The user of a small light meter reads a needle and engraved scale through this part, which closes the opening above them.

Datum: the dial's axis and the outer face of the 0.6 mm panel.

- The opening is a piece of a ring about the dial's axis: inner radius 17.55 mm, outer radius 28.85 mm, 28.7 mm from side to side, corners about 1 mm.
- Two stacked discs, up to 16.7 mm in radius, turn about the same axis, from 0.15 to 1.55 mm above the panel. They can wander 0.2 mm.
- Scale lines run right up to the opening's inner edge and must stay readable.
- Parts under the panel rise to 0.9 mm below its outer face.
- Keep out pocket dust. Fingers slide over the outer side away from the dial.
- 10,000 a year.

The part has to be clear, shaped to a curved opening and tight against dust. Acrylic, moulded in a polished tool, gives all three without later polishing. The gate sits on the rim, out of the line of sight.

A spigot 0.6 mm deep drops into the opening with 0.15 mm of play and ends flush with the panel's inside, clear of the parts below. Above it a 0.7 mm thick flange overlaps the opening by 0.55 mm all round. That lap carries the cement and closes the gap.

The flange's inner edge is at 17 mm radius, 0.3 mm from the turning discs, so with the window cemented centrally in its opening, their 0.2 mm of wander cannot make them touch it.

The middle rises to 1.2 mm above the panel. Its outer side slopes down in a long, shallow bevel, so a finger meets the flange's 0.7 mm edge there and, behind it, only a low step: 0.04 mm at the centre, 0.2 mm near the corners.

CAD program (CadQuery, mm):

```python
"""Window."""

import cadquery as cq

SHELL_T = 0.6
WINDOW_W = 29.8
WINDOW_IN = 17
WINDOW_OUT = 29.4
WINDOW_H = 1.2
WINDOW_LAP = 0.7


def window_plan(inset=0):
    return (
        cq.Sketch()
        .push([(0, -WINDOW_OUT)])
        .rect(WINDOW_W - 2 * inset, 2 * WINDOW_OUT)
        .reset()
        .circle(WINDOW_OUT - inset, mode="i")
        .circle(WINDOW_IN + inset, mode="s")
        .reset()
        .vertices()
        .fillet(1.6 - inset)
        .reset()
    )


rim = 0.7
# the bevel on the outer side, away from the dial
bevel = cq.Workplane(
    obj=cq.Solid.makeCone(30 + WINDOW_OUT, 54, WINDOW_H - rim, pnt=cq.Vector(0, 30, rim))
)
window = (
    cq.Workplane("XY", origin=(0, 0, rim))
    .placeSketch(window_plan(0.45))
    .extrude(WINDOW_H, taper=15)
    .intersect(bevel)
    .union(cq.Workplane("XY").placeSketch(window_plan()).extrude(rim))
    .union(cq.Workplane("XY").placeSketch(window_plan(WINDOW_LAP)).extrude(-SHELL_T))
)

result = window
```
